- Holds a plunger switch beside a rover's rear bumper lever, and is also the lever's rest.
- Datum: tail wall's rear face, the top of a slotted rail behind it, and the lever's centre plane. Distances run backward and up.
- Rail: 40 mm deep, M4 slots at 10 and 30 mm. The nuts slide sideways.
- Tail wall: rises 9 mm above the rail; don't touch it.
- Lever: 5 mm rod, leaning 16° forward toward its top. At rest its front face is 49.3 mm back at height 3, and it presses with about 11 N.
- Switch: 12 mm thick, centred on the lever's plane; two M3 screws across it, 18 mm back, at heights 27 and 43.
- Two a year.

The lever's rest and the switch should share one piece, because their distance decides when the switch trips. A sawn aluminium angle gives a foot for the rail and a wall for the switch.

The section is 30 x 48 x 3 mm, from stock angle of 30 x 50 x 3 mm with 2 mm sawn off the long leg. Its wall stands 6 mm beside the lever's plane, so the 12 mm switch lies flat on it and lines up with the rod. Two M3 threads take the switch. The upper one is 5 mm below the top edge.

The foot has two 4.5 mm holes over the rail's slots. It runs back past the rail, and its top rear edge is the rest. That fixes the length: 49.3 mm less 1 mm of clearance at the tail wall, so 48.3 mm. This saw cut sets the bumper's rest position and should be held closely.

The part in FreeCAD (millimetres):

```python
"""Switch bracket.

x runs backward from the middle of its length, 25.1 mm behind the tail wall; z runs up from the rail's top.
y runs from the outer face of the switch's wall toward the lever, whose centre plane is at y = 9.
The constants for places are the rover's: x forward, z up from the ground.
"""

import math
import FreeCAD as App
import Part
from FreeCAD import Vector

DOWN = Vector(0, 0, -1)
AHEAD = Vector(1, 0, 0)
THICK_PLY = 15
CLEAR = {2.9: 3.2, 3: 3.4, 3.5: 3.8, 4: 4.5, 5: 5.5, 6: 6.6, 10: 10.5}
TAIL_X = -246
TAIL_BACK = TAIL_X - THICK_PLY
SLOT_RAIL_W, SLOT_RAIL_H, SLOT_PITCH = 40, 20, 20  # 20 x 40 slotted section, slot 6
SLOT_RAIL_X = TAIL_BACK - SLOT_RAIL_W / 2
SLOTS_X = (SLOT_RAIL_X - SLOT_PITCH / 2, SLOT_RAIL_X + SLOT_PITCH / 2)
HINGE_RAIL_Z = 286
ARM_TOP = HINGE_RAIL_Z + SLOT_RAIL_H / 2
LEVER_D = 5
LEVER_X = -347
LEVER_Z = (151, 180, 340)
LEVER_LEAN = 16
SWITCH_HOLES = (-8, 8)
SWITCH_SET = 16
REAR_SWITCH_Z = 331
SWITCH_FOOT = 22
REAR_SWITCH_X = -295


def lever_x(z):
    """Where the middle of the bumper lever is at that height."""
    return LEVER_X + (z - LEVER_Z[1]) * math.tan(math.radians(LEVER_LEAN))


LEVER_HALF = LEVER_D / 2 / math.cos(math.radians(LEVER_LEAN))
LEVER_REST = lever_x(ARM_TOP + 3) + LEVER_HALF  # the foot of the switch bracket is the lever's rest
SWITCH_BRACKET = (30, 48, 3, TAIL_BACK - 1 - LEVER_REST)
SWITCH_BRACKET_X = LEVER_REST + SWITCH_BRACKET[3] / 2


def drill(shape, d, spots, way, depth):
    """Holes that enter at the spots, on a face that looks along way."""
    return shape.cut([Part.makeCylinder(d / 2, depth + 1, Vector(*p) + way, way * -1) for p in spots])


def angle_section(w, h, wall, length):
    """An angle across x, at the start of its length: leg w lies along y, leg h along z."""
    points = [(0, 0), (w, 0), (w, wall), (wall, wall), (wall, h), (0, h), (0, 0)]
    return Part.Face(Part.makePolygon([Vector(-length / 2, y, z) for y, z in points]))


bracket = angle_section(*SWITCH_BRACKET).extrude(AHEAD * SWITCH_BRACKET[3])
through = SWITCH_BRACKET[2] + 1
bracket = drill(bracket, CLEAR[4], [(SWITCH_BRACKET_X - x, SWITCH_FOOT, 0) for x in SLOTS_X], DOWN, through)
bracket = drill(bracket, 3, [(SWITCH_BRACKET_X - REAR_SWITCH_X - SWITCH_SET, 0, REAR_SWITCH_Z - ARM_TOP + z) for z in SWITCH_HOLES], Vector(0, -1, 0), through)  # M3

result = bracket
Part.show(result)
```
